This hollow link joins an arm's vertical joint J1 to its horizontal joint J2. Datum: where the axes cross; z up along J1, y along J2. We need 20 a year, for dusty rooms.

- J1's output hub, 68 across, meets it at z = -72: eight M6 on a 56 circle, evenly from 22.5 degrees off x, and a 5 mm dowel on it toward +y. Screw heads 141 across stand just above J1's fixed rim at z = -104.
- J2's drive bolts on at y = 76 with eight M5 on a 132 circle, in twelve even places less the four on x and z, clocked by a 5 mm dowel on it, 15 degrees from +z toward +x. Its gear, 142 across, reaches y = 112. Its motor, 101 across, and a plug reach 134 back inward.
- The next link, 172 across, starts at y = 113.
- A hollow domed cap, 216 across and 34 high with six M3 on a 198 circle, lies 45 from the datum, facing midway between +z and -y. J2's plug and its bracket stand up to 11 out into it.

Hands must reach the plug and J1's screws. Loads: 325 N m tipping, 480 N m about either axis.

A hollow elbow with a drive inside is a casting. At 20 a year that means sand, A356 and one core, with only the three faces and the seat of J1's screw heads machined.

Both necks are 172 across to match the next link. Walls are 5.5 mm. As a tube of 83 mm mean radius the lower neck sees 480,000 / (π × 83² × 5.5) = 4.0 MPa in bending, from the torque about J2's axis. Where the cap's opening cuts the bend, at least half that tube is left, and half alone would see 480,000 / (0.47 × 83² × 5.5) = 27 MPa. The torque about J1's axis twists the cut bend: the walls beside the opening, 166 mm apart or more, push opposite ways with 480,000 / 166 = 2,900 N. Each is about 89 mm deep from the cap's face to the middle of the bend, and bends over the opening's 186 mm, which gives 2,900 × 93 / (5.5 × 89² / 6) = 37 MPa. Even added, the two make 64 MPa. A356 yields at about 80 MPa even without heat treatment, so strength doesn't set the wall.

Inside the lower neck a 10 mm floor takes J1's hub in a shallow pilot, with a 40 mm hole for leads. The skirt below is bored to 144, clear of the screw heads, and ends 1 mm above the fixed rim. The side neck has a thick ring inside it, bored 118 for the motor and 142 for the gear.

The slanted face carries a 186 mm opening. It looks at both J1's screws and J2's plug, so one cap serves both. J1's screws go in first: J2's motor then hides them, and to undo them the next link and J2's drive must come off. Creases where its bowl meets the bend are rounded to 14 mm.

CAD program (CadQuery, mm):

```python
"""Shoulder housing."""

import math
import cadquery as cq

PITCH = {2: 0.4, 3: 0.5, 4: 0.7, 5: 0.8, 6: 1, 8: 1.25, 12: 1.75}
TAP_DRILL = {3: 2.5, 4: 3.3, 5: 4.2, 6: 5, 8: 6.8, 12: 10.2}
CLEAR = {3: 3.4, 4: 4.5, 5: 5.5, 6: 6.6, 8: 9, 12: 13.5}
CAP_HEAD = {3: 5.5, 4: 7, 5: 8.5, 6: 10, 8: 13, 12: 18}  # ISO 4762
LEAD = 0.5  # lead-in chamfer
SEAM = 1  # gap between two links
WALL = 5.5  # of the castings
HUB_PILOT = 2


class G32:
    d = 142
    pcd = 132
    m = 5
    screws = (35, 45, 30)
    flange = 8
    hat = 3
    ring = 25
    spline = 13
    bore = 118
    rim = 10
    hub = 68
    hub_pcd = 56
    hub_m = 6
    hub_n = 8
    floor = 10
    way = 40
    dowel = 5
    mouth = flange + hat + ring
    sensor_z = mouth + 1 + spline
    hub_z = sensor_z + rim + m + 1 + HUB_PILOT
    skirt = d + 2
    spot = hub_pcd + CAP_HEAD[hub_m] + 1
    thread = screws[1] - mouth + 1


class SEAT_DOWEL:
    angle = 15
    depth = 7


QUARTER = -90  # turns a drive's lead notch from y to x


class MARK:
    """Notches on both sides of a seam, which line up at the axis's zero."""

    w = 3
    deep = 1.5
    l = 4


class SHOULDER:
    a = (86, 103)
    b = (86, 112)
    bulge = 3
    gear_a = G32
    gear_b = G32
    rim = 113
    face = 45
    mark = -1


BOWL = [(1, 0), (0.985, 0.17), (0.88, 0.42), (0.68, 0.66), (0.4, 0.82)]  # radius and depth, in rim radii
RIM_LAND = 20
RIM_DEPTH = 11
CAP_INSET = 14
CAP_SCREWS = 6
CAP_M = 3
BLEND = 14


def bevelled(points):
    """Corners (r, z) of a closed outline; one with a third number is chamfered by it."""
    corners = []
    for before, point, after in zip(points[-1:] + points, points, points[1:] + points[:1]):
        if len(point) == 2:
            corners.append(point)
            continue
        for other in (before, after):
            share = point[2] / math.dist(point[:2], other[:2])
            corners.append(tuple(p + (o - p) * share for p, o in zip(point[:2], other)))
    return corners


def half_section(points):
    return cq.Workplane("XZ").polyline(bevelled(points)).close()


def spun(section, plane):
    return cq.Workplane(obj=section.revolve().val().moved(plane.location))


def circle_of(d, count, start=0):
    return [(d / 2 * math.cos(math.radians(start + 360 * k / count)), d / 2 * math.sin(math.radians(start + 360 * k / count))) for k in range(count)]


def bores(points, d, z0, z1, plane):
    """Round holes at points of a plane, between two heights over it."""
    return cq.Workplane(plane).workplane(offset=z0).pushPoints(points).circle(d / 2).extrude(z1 - z0)


def blind_threads(points, m, depth, plane):
    """Tapped holes down into a plane, each drilled four pitches deeper."""
    floor = -depth - 4 * PITCH[m]
    hole = half_section([(0, 0), (m / 2, 0), (m / 2, -depth), (TAP_DRILL[m] / 2, -depth), (TAP_DRILL[m] / 2, floor), (0, floor - 0.18 * TAP_DRILL[m])]).revolve().val()
    return cq.Workplane(plane).pushPoints(points).eachpoint(lambda place: hole.moved(place), True)


def facing(way, height=0):
    """The plane square to a direction, at a height along it; its x is the piece's X."""
    return cq.Plane(cq.Vector(*way).normalized() * height, cq.Vector(1, 0, 0), cq.Vector(*way))


SIDE = (0, 1, 0)
SLANT = (0, -1, 1)


def gear_holes(g):
    """The eight screws that hold the drive in its link."""
    return [hole for k, hole in enumerate(circle_of(g.pcd, 12)) if k % 3]


def hub_holes(g):
    return circle_of(g.hub_pcd, g.hub_n, 22.5)


def hub_dowel(g):
    return [(0, g.hub_pcd / 2)]


def drive_dowel(g, turn=0):
    return circle_of(g.pcd, 1, SEAT_DOWEL.angle + turn)


STOCK = 2.5  # left on cast faces that are machined
SLOPE = 0.06  # draft of cored faces


def seat_block(g, r, plane):
    """The ring that a drive is bolted on."""
    back = -g.thread - 4 * PITCH[g.m] - 4
    return spun(half_section([(g.bore / 2, back, 2), (r, back - 0.4 * (r - g.bore / 2)), (r, g.mouth + 30), (g.bore / 2, g.mouth + 30)]), plane)


def floor_block(g, r, plane):
    """The floor that J1's output hub is screwed to."""
    way, top = g.way / 2 - STOCK, g.hub_z + g.floor + 2
    return spun(half_section([(way, g.mouth - 30), (r, g.mouth - 30), (r, top + SLOPE * (r - way)), (way, top)]), plane)


def seat_profile(g):
    return [(0, 0), (g.d / 2, 0), (g.d / 2, g.mouth - LEAD), (g.d / 2 + LEAD, g.mouth), (0, g.mouth)]


def skirt_profile(g):
    face, floor, top = g.mouth + SEAM, g.hub_z - HUB_PILOT, g.hub_z + g.floor
    return [(0, face), (g.skirt / 2 + LEAD, face), (g.skirt / 2, face + LEAD), (g.skirt / 2, floor), (g.hub / 2, floor, LEAD), (g.hub / 2, g.hub_z),
            (g.way / 2, g.hub_z), (g.way / 2, top), (g.spot / 2, top), (g.spot / 2, top + 4), (0, top + 4)]


def zero_mark(g, plane, r):
    """On the rim of radius r, toward -x if r is negative."""
    notch = (
        cq.Workplane()
        .box(MARK.deep + 5, MARK.w, 2 * MARK.l + SEAM)
        .edges("|Z")
        .fillet(1.4)
        .translate((r + math.copysign((5 - MARK.deep) / 2, r), 0, g.mouth + SEAM / 2))
    )
    return cq.Workplane(obj=notch.val().moved(plane.location))


def machine_seat(body, g, plane, rim, turn=0):
    return (
        body.cut(spun(half_section(seat_profile(g)), plane))
        .cut(blind_threads(gear_holes(g), g.m, g.thread, plane))
        .cut(bores(drive_dowel(g, turn), g.dowel, -SEAT_DOWEL.depth, 0, plane))
        .cut(zero_mark(g, plane, -rim))
    )


def machine_skirt(body, g, plane, rim, side=-1):
    return (
        body.cut(spun(half_section(skirt_profile(g)), plane))
        .cut(bores(hub_holes(g), CLEAR[g.hub_m], g.hub_z - 1, g.hub_z + g.floor + 1, plane))
        .cut(bores(hub_dowel(g), g.dowel + 0.05, g.hub_z - 1, g.hub_z + g.floor + 1, plane))
        .cut(zero_mark(g, plane, side * rim))
    )


def blended(trunk, branch, radius):
    """One body, with the creases where the branch meets the trunk rounded."""

    def is_crease(edge):
        middle = cq.Vertex.makeVertex(*edge.positionAt(0.5).toTuple())
        return all(middle.distance(part.val()) < 0.1 for part in (trunk, branch))

    return trunk.union(branch).edges().filter(is_crease).fillet(radius)


def output_plane(h):
    return facing((0, 0, 1), -h.a[1] - SEAM - h.gear_a.mouth)


def drive_plane(h):
    return facing(SIDE, h.b[1] - h.gear_b.mouth)


def cap_holes(h):
    return circle_of(2 * (h.rim - CAP_INSET), CAP_SCREWS)


def housing_body(h, wall=0, past=0):
    """The housing's skin, or with a wall the room in it; past lifts the cap's face."""
    (ra, la), (rb, lb) = h.a, h.b
    rings = []
    for k in range(9):
        turn = math.radians(90 * k / 8)
        c, s = math.cos(turn), math.sin(turn)
        plane = cq.Plane((0, lb - lb * c, la * s - la), (0, c, -s), (0, s, c))
        rings.append(cq.Workplane(plane).circle(ra * c * c + rb * s * s + h.bulge * math.sin(2 * turn) ** 2 - wall).val())
    bend = cq.Workplane(obj=cq.Solid.makeLoft(rings))
    curve = [(r * (h.rim - wall), h.face - depth * (h.rim - wall)) for r, depth in BOWL]
    section = (
        cq.Workplane("XZ")
        .moveTo(0, h.face + 40)
        .lineTo(curve[0][0], h.face + 40)
        .lineTo(*curve[0])
        .spline(curve[1:], includeCurrent=True)
        .lineTo(0, curve[-1][1])
        .close()
    )
    bowl = spun(section, facing(SLANT))
    above = cq.Workplane(facing(SLANT, h.face + past)).circle(2 * h.rim).extrude(100)
    return blended(bend, bowl, BLEND + wall).cut(above)


def housing_room(h):
    way, floor = h.rim - RIM_LAND, h.face - RIM_DEPTH
    return (
        housing_body(h, WALL, 1)
        .cut(floor_block(h.gear_a, h.a[0] + 12, output_plane(h)))
        .cut(seat_block(h.gear_b, h.b[0] + 12, drive_plane(h)))
        .cut(spun(half_section([(way, floor, 2), (h.rim, floor - 8), (h.rim, h.face + 5), (way, h.face + 5)]), facing(SLANT)))
    )


h = SHOULDER

housing = housing_body(h).cut(housing_room(h))
housing = machine_skirt(housing, h.gear_a, output_plane(h), h.a[0], h.mark)
housing = machine_seat(housing, h.gear_b, drive_plane(h), h.b[0], QUARTER)
housing = housing.cut(blind_threads(cap_holes(h), CAP_M, 7, facing(SLANT, h.face)))

result = housing
```
